Someone using a walking frame moves the forearms close to its hip joints, and this part keeps them from being caught. Taking the centre of one hip joint as datum, its hardware reaches 27 mm outward, and a handle rail of 18 mm diameter runs fore and aft above it, 12 mm outward and 27 mm up. Inboard stands an upholstered side support, 190 mm long fore and aft, with its upright edges rounded to 20 mm and its flat outer face 42.5 mm inward, from 34 to 257 mm up. It can be set up to 150 mm higher to suit the user. The rail tilts with the leg, 10° one way and 11.5° the other. The forearm may rest on the part, but lightly. 400 are required a year, for indoor use.

The rail moves under the shield and an arm lies on top, so a stiff guard could pinch either. I use foam-backed velour, 5 mm thick, which gives way and springs back. It is die-cut flat in one piece. That alone is not enough: nothing would hold the flap out, and it would hang straight down beside the support, about 40 mm inside the hip's centre, and leave the hardware bare. So the backing is closed-cell polyethylene foam, and the cut piece is pressed hot over a form. That sets the fold, and the flap stands out at 55° by itself.

With the support at its lowest, a tab 28 mm high is sewn to it, and the fold lies 90 mm above the hip. From there the flap slopes down and out at 55° from the vertical. It is 92 mm long, so its tip stands 35 mm outside the hip's centre and covers the 27 mm of hardware. It clears the level rail by about 10 mm, and if the tilted rail brushes it, it just bends.

With the same tab, a support raised by 150 mm would lift the tip from 37 to 187 mm above the hip, and a forearm could get in underneath. So the tab is longer by as much as the support is raised, and the fold stays 90 mm above the hip. The die cuts every tab 178 mm high, and it is trimmed to the user's setting before it is sewn on. A support that is later set to another height needs a new shield. Raised by more than 56 mm, the support no longer backs the fold: at 150 mm its lower edge is 94 mm above it, and a resting arm would swing the soft sheet inward and bare the hardware. There, a polypropylene plate, 3 mm thick and 130 mm wide, stands in a pocket on the sheet's back, from the top of the tab down to 10 mm above the fold, just over the bend. It stays about 40 mm inside the hip's centre, clear of the rail, and the flap itself stays soft.

It is 150 mm wide, like the flat of the support's face. At 184 mm, nearly the full length of the support, the last 17 mm at each end would stand off the rounded edges, by up to 9 mm, and a sleeve could catch behind them. At the hip's height the hardware lies within 65 mm of the centre, fore and aft, so the narrower flap still covers it. The two free corners are rounded to 55 mm, so no tip can catch a sleeve or curl up, and the tilted rail has more room there.

The model below shows the shield for a support at its lowest. SUPPORT_RAISED lengthens the tab and, above 56 mm, adds the plate; the pocket's thin cloth isn't drawn.

CAD program (OpenSCAD, mm):

```openscad
/*
Side shield, as it stands on the support.

The origin lies at one end of the shield, where the middle planes of tab and flap meet.
x points outward, y up, and z along the support. The hip's centre is at (40, -90, 75).
*/

$fn = 192;

SUPPORT_RAISED = 0;  // from its lowest place, up to 150, as it is set for the user
SHIELD_W = 150;  // the flat of the support's face
SHIELD_T = 5;
SHIELD_TAB = 28 + SUPPORT_RAISED;  // the fold stays 90 above the hip
SHIELD_L = 92;
SHIELD_SLOPE = 55;
SHIELD_R = 55;
BACKED_TO = 56;  // raised further, the support no longer backs the fold
PLATE_W = 130;
PLATE_T = 3;
PLATE_FOOT = 10;  // its foot stands just over the bend

BEND_R = 3 * SHIELD_T;  // on the centre line
BEND_STEPS = 32;
eps = 0.01;

function bend(r) = [
    for (i = [0 : BEND_STEPS])
        let (a = 180 + SHIELD_SLOPE * i / BEND_STEPS)
        [BEND_R + r * cos(a), BEND_R * tan(SHIELD_SLOPE / 2) + r * sin(a)]
];

// A point at the flap's free end, this far from its middle plane towards the upper side.
function flap_end(side) = [
    SHIELD_L * sin(SHIELD_SLOPE) + side * cos(SHIELD_SLOPE),
    -SHIELD_L * cos(SHIELD_SLOPE) + side * sin(SHIELD_SLOPE)
];

// The edge of the folded sheet.
module side_shield_profile() {
    inner = bend(BEND_R - SHIELD_T / 2);
    polygon(concat(
        [[-SHIELD_T / 2, SHIELD_TAB]],
        bend(BEND_R + SHIELD_T / 2),
        [flap_end(-SHIELD_T / 2), flap_end(SHIELD_T / 2)],
        [for (i = [BEND_STEPS : -1 : 0]) inner[i]],
        [[SHIELD_T / 2, SHIELD_TAB]]
    ));
}

// What the rounding takes off the flap's corner at z = 0.
module corner_cutter() {
    rotate([0, 0, SHIELD_SLOPE - 90])
        rotate([90, 0, 0])
            linear_extrude(SHIELD_T + 2, center = true)
                difference() {
                    translate([SHIELD_L - SHIELD_R, -eps])
                        square(SHIELD_R + eps);
                    translate([SHIELD_L - SHIELD_R, SHIELD_R])
                        circle(SHIELD_R);
                }
}

// velour on polyethylene foam, its fold pressed hot; it keeps the forearm off the hip joint
module shield() {
    difference() {
        linear_extrude(SHIELD_W)
            side_shield_profile();
        corner_cutter();
        translate([0, 0, SHIELD_W])
            mirror([0, 0, 1])
                corner_cutter();
    }
    // a polypropylene plate in a pocket on the back, drawn as one with the sheet
    if (SUPPORT_RAISED > BACKED_TO)
        translate([-SHIELD_T / 2 - PLATE_T, PLATE_FOOT, (SHIELD_W - PLATE_W) / 2])
            cube([PLATE_T + eps, SHIELD_TAB - PLATE_FOOT, PLATE_W]);
}

shield();
```
